- Job: the nose of a swimming robot. It keeps two range finders, an infrared receiver and a pressure sensor dry; the rest may flood.
- Datum: the electronics box's front face, on its centre line, 20 below its top edge. Sizes are across, up and forward.
- That face is 184 wide. The hull there is about 88 high in the middle and 56 at the sides, half of it above the datum.
- Box threads: M4 at (±19, −25) and (±84, −7). Two 4.5 mm holes at (±21.5, +11) take screws from inside. Round each, an O-ring in the box's face, in a groove 12.2 mm across, seals against the head.
- Lead holes: 14 mm at 0 and ±50 across.
- Range finders: 24 × 12 × 46, at ±50, undersides at −8, fronts 66 forward. Their brackets' feet reach down to −26. The infrared receiver, 8 × 5 × 12, lies on the left one and reaches up to +9.
- Windows: 32 mm flanges with 23.8 mm plugs 8 deep, seated 79 forward at ±50.
- Pressure sensor: 20 mm diameter, 34 long, M8 stem, facing forward on the centre line.
- Air leaves aft at (±42, +36).
- 3 m of chlorinated water, 29 kPa. Five a year.

Three dry pods inside a flooded shell are hard to mill and too few to mould, so the head is powder-printed in PA12. Printed nylon can seep; it is impregnated, and its seal seats are machined.

The shell is about 5 mm thick and the pods' walls 4 mm. The bulkhead is 12 mm, which leaves depth for grooves and inserts. Each laser pod is 28 × 24 mm inside and widens at the rear to 28 × 38 for the bracket's foot.

The rear face has a groove round each pod, 3.3 wide and 1.9 deep. A 2.5 mm O-ring is squeezed 24% in it. About 6 mm of land separates the middle groove from its neighbours.

Four screws lie in 8 mm wells from the front, and two inserts take the screws from the box. The window bores are 24 mm, with a lead-in that spares the O-ring. The pressure port opens into a 12 mm recess in the notch. Vents and drains of 8 mm let water replace the air in the lobes.

CAD program (FreeCAD, mm):

```python
"""Head. Two flooded lobes; behind each window lies a dry pod for a laser, and between them one for the pressure sensor. Every seal's seat is machined.

The origin lies 82 forward of the datum, at the same height; x runs to the robot's left, y aft and z up."""

import FreeCAD as App
import Part
from FreeCAD import Vector
import math

MID = 65  # the plane of the fins above the belly: half the thickness
HULL_X = 92  # half the width of head, box, cover and caudal fin
CROWN = 15  # how far the back falls from the spine to the hull's side
TRAILING = 1.5  # half the thickness of a trailing edge
FOIL = [(0.005, 0.17), (0.02, 0.33), (0.05, 0.49), (0.1, 0.66), (0.18, 0.83), (0.28, 0.95), (0.4, 1), (0.55, 0.94), (0.7, 0.73), (0.85, 0.35), (1, 0)]
HULL_PLAN = [(0, 25, 560), (7, 22, 562), (17, 15, 567), (28, 6, 570), (39, -2, 571), (50, -5, 570), (61, -2, 566), (73, 10, 558), (83, 27, 546), (89, 41, 535), (HULL_X, 50, 528)]
BOX_Y = (82, 395)  # the box's front and rear face
NOSE_Y = 3  # the flat on each head lobe
EYE_X = 50
PORT_MOUTH = (12, 28)  # the round recess between the lobes: its diameter, and the y of its floor
CHEEK_X, CHEEK_Z = (74, 84), -7  # two ports in each side of the head: the front one floods it, the rear one leads to a screw
VENT_D = 8
HEAD_VENT = (42, 36)
GRIP = 6  # what an M4 x 12 screw clamps
WALL = 5
HEAD_BACK_Y = 70  # the inner face of the head's bulkhead
HEAD_PORT = (28, 38, -9)  # width, height and middle of the recess for each laser's shelf
POD, POD_WALL = (28, 24, -2), 4  # the same of each laser's dry pod
SENSOR_PORT_D = 24
POD_GROOVE = (3.3, 1.9)
LASER_SEAL, SENSOR_PORT_SEAL = 48, 27  # their bores
SEAL_STRETCH = 1.02  # each ring on the head's joint grips its groove's inner flank, and stays there while the head slides on
HEAD_HOLES = [(s * x, z) for s in (-1, 1) for x, z in ((19, -25), (CHEEK_X[1], CHEEK_Z))]
UPPER_HEAD_HOLES = [(s * 21.5, 11) for s in (-1, 1)]
EYE_BORE = 24
EYE_PLUG = 8
EYE_LEAD_IN = 0.7  # at 30 degrees
SENSOR_Y = 42
SENSOR_INSERT_HOLE = (9, 11)
MELT_RELIEF = (11, 1)  # keeps the melt round the sensor's insert under the O-ring's seat
CLEAR = {3: 3.4, 4: 4.5, 8: 8.2}  # clearance holes
INSERT_DEPTH = 8
FAR = 1000
DOWN = Vector(0, 0, -1)
AFT = Vector(0, 1, 0)
FORE = Vector(0, -1, 0)


def facing(point, out):
    """The place of a hole's mouth, a screw or an insert: a point and the direction out of the face."""
    return Vector(*point), out


def raised(places, by):
    return [(point + out * by, out) for point, out in places]


HEAD_SEATS = [facing((x, BOX_Y[0], z), FORE) for x, z in HEAD_HOLES]
POD_SEALS = [(facing((s * EYE_X, BOX_Y[0], HEAD_PORT[2]), AFT), LASER_SEAL) for s in (1, -1)] + [(facing((0, BOX_Y[0], 0), AFT), SENSOR_PORT_SEAL)]
UPPER_HEAD_SEATS = [facing((x, BOX_Y[0], z), AFT) for x, z in UPPER_HEAD_HOLES]
EYE_SEATS = [facing((s * EYE_X, NOSE_Y, 0), FORE) for s in (1, -1)]
SENSOR_SEAT = facing((0, SENSOR_Y, 0), AFT)
HEAD_VENTS = [facing((s * HEAD_VENT[0], BOX_Y[0] + WALL, HEAD_VENT[1]), AFT) for s in (-1, 1)]  # through the cover's skirt and the head's bulkhead


def block(x, y, z):
    """A box between limits."""
    return Part.makeBox(x[1] - x[0], y[1] - y[0], z[1] - z[0], Vector(x[0], y[0], z[0]))


def about(middle, size):
    return middle - size / 2, middle + size / 2


ALL = about(0, 2 * FAR)


def plug(place, d, depth):
    """A cylinder that runs in from the place."""
    point, out = place
    return Part.makeCylinder(d / 2, depth, point - out * depth, out)


def bore(part, places, d, depth):
    """The part with a round hole that runs in from each place."""
    return part.cut([plug(place, d, depth) for place in places])


def insert_holes(part, places, thread):
    """For heat-set inserts: 1 over the thread, 2 deeper than the insert."""
    return bore(part, places, thread + 1, INSERT_DEPTH)


def faired(rows, count):
    """Rows at even steps on a smooth curve through the given ones."""
    steps = [math.dist(a, b) for a, b in zip(rows, rows[1:])]
    rates = [[(v - u) / h for u, v in zip(a, b)] for a, b, h in zip(rows, rows[1:], steps)]
    slopes = [rates[0], *([(p * k + q * h) / (h + k) for p, q in zip(a, b)] for a, b, h, k in zip(rates, rates[1:], steps, steps[1:])), rates[-1]]
    run, out = [0], []
    for h in steps:
        run.append(run[-1] + h)
    for i in range(count):
        s = run[-1] * i / (count - 1)
        k = min(sum(r <= s for r in run), len(steps)) - 1
        t, h = (s - run[k]) / steps[k], steps[k]
        out.append([(1 + 2 * t) * (1 - t) ** 2 * a + t * (1 - t) ** 2 * h * p + t * t * (3 - 2 * t) * b + t * t * (t - 1) * h * q for a, b, p, q in zip(rows[k], rows[k + 1], slopes[k], slopes[k + 1])])
    return out


def aerofoil(x, nose, tail, half, edge=TRAILING):
    """The section at x: one curve from the trailing edge round the nose and back."""
    upper = [(math.sqrt(u), nose + u * (tail - nose), half * h + edge * u ** 3) for u, h in FOIL]
    ring = [*upper[::-1], (0, nose, 0), *((-t, y, -z) for t, y, z in upper)]
    points = [Vector(x, y, z) for _, y, z in ring]
    curve = Part.BSplineCurve()
    curve.interpolate(Points=points, Parameters=[1 - t for t, _, _ in ring])
    return Part.Wire([curve.toShape(), Part.LineSegment(points[-1], points[0]).toShape()])


def hull_form(wall=0):
    """The body between the fins, or what lies one wall's thickness inside it."""
    plan = [(-x, nose, tail) for x, nose, tail in HULL_PLAN[:0:-1]] + HULL_PLAN
    sections = [aerofoil(x * (1 - wall / HULL_X), nose + 1.4 * wall, tail - 2 * wall, MID - CROWN * (x / HULL_X) ** 2 - 0.9 * wall, TRAILING / (1 + wall / 8)) for x, nose, tail in faired(plan, 41)]
    return Part.makeLoft(sections, True, False, False, 8)


def clipped(form, x=ALL, y=ALL, z=ALL):
    return form.common(block(x, y, z))


def ring_groove(seat, bore_d, width, depth):
    """For a face O-ring of that bore, a little stretched."""
    inner = round(bore_d * SEAL_STRETCH / 2, 1)
    return plug(seat, 2 * (inner + width), depth).cut(plug(seat, 2 * inner, depth))


def recesses(width, height, middle, radius, y):
    """A block with rounded corners behind each eye."""
    blocks = []
    for s in (-1, 1):
        box = block(about(s * EYE_X, width), y, about(middle, height))
        corners = [e for e in box.Edges if e.BoundBox.XLength < 0.01 and e.BoundBox.ZLength < 0.01]
        blocks.append(box.makeFillet(radius, corners))
    return blocks


def pods(y, wall=0):
    """The lasers' pods."""
    return recesses(POD[0] + 2 * wall, POD[1] + 2 * wall, POD[2], 4 + wall, y)


def head_blank(stock=0):
    """The head as it is sintered, with stock on its rear face, the windows' seats and the pressure sensor's."""
    port = facing((0, BOX_Y[0], 0), AFT)

    room = clipped(hull_form(WALL), y=(NOSE_Y + WALL, HEAD_BACK_Y))
    room = bore(room, EYE_SEATS, EYE_BORE + 7, EYE_PLUG + 2)
    room = room.cut(pods((0, BOX_Y[0]), POD_WALL))
    room = bore(room, [port], SENSOR_PORT_D + 2 * POD_WALL, BOX_Y[0])

    head = clipped(hull_form(), y=(NOSE_Y - stock, BOX_Y[0] + stock))
    head = head.cut(room)
    head = head.cut(recesses(*HEAD_PORT, 3, (HEAD_BACK_Y + POD_WALL, BOX_Y[0] + stock)))  # room for the shelves' feet
    head = head.cut(pods((NOSE_Y + EYE_PLUG + 2, BOX_Y[0])))
    head = bore(head, raised([port], stock), SENSOR_PORT_D, BOX_Y[0] - SENSOR_Y)
    head = bore(head, raised(EYE_SEATS, stock), EYE_BORE - 2 * stock, EYE_PLUG + 3 + stock)
    head = bore(head, [facing((0, 0, 0), FORE)], *PORT_MOUTH)
    head = bore(head, [facing((0, 0, 0), FORE)], 3, SENSOR_Y + stock)  # the pressure sensor's port
    head = bore(head, [facing((s * CHEEK_X[0], 0, CHEEK_Z), FORE) for s in (-1, 1)], VENT_D, HEAD_BACK_Y - WALL)
    head = bore(head, raised(HEAD_SEATS, BOX_Y[0]), 8, BOX_Y[0] - GRIP)  # wells for the screws
    head = bore(head, [facing((s * HEAD_VENT[0], HEAD_BACK_Y - 6, -MID), DOWN) for s in (-1, 1)], VENT_D, MID - 25)  # drains
    return bore(head, HEAD_VENTS, VENT_D, BOX_Y[0] - HEAD_BACK_Y + WALL + 1)  # its air leaves aft, under the cover


head = head_blank()
head = head.cut([ring_groove(seat, bore_d, *POD_GROOVE) for seat, bore_d in POD_SEALS])
head = bore(head, raised(HEAD_SEATS, GRIP), CLEAR[4], GRIP)
head = insert_holes(head, UPPER_HEAD_SEATS, 4)
lead_in = EYE_LEAD_IN / math.tan(math.radians(30))
head = head.cut([Part.makeCone(EYE_BORE / 2, EYE_BORE / 2 + EYE_LEAD_IN, lead_in, point - out * lead_in, out) for point, out in EYE_SEATS])  # lead-in for the O-ring
head = bore(head, [SENSOR_SEAT], *MELT_RELIEF)
head = bore(head, [SENSOR_SEAT], *SENSOR_INSERT_HOLE)  # for the pressure sensor's insert

result = head.removeSplitter()
Part.show(result)
```
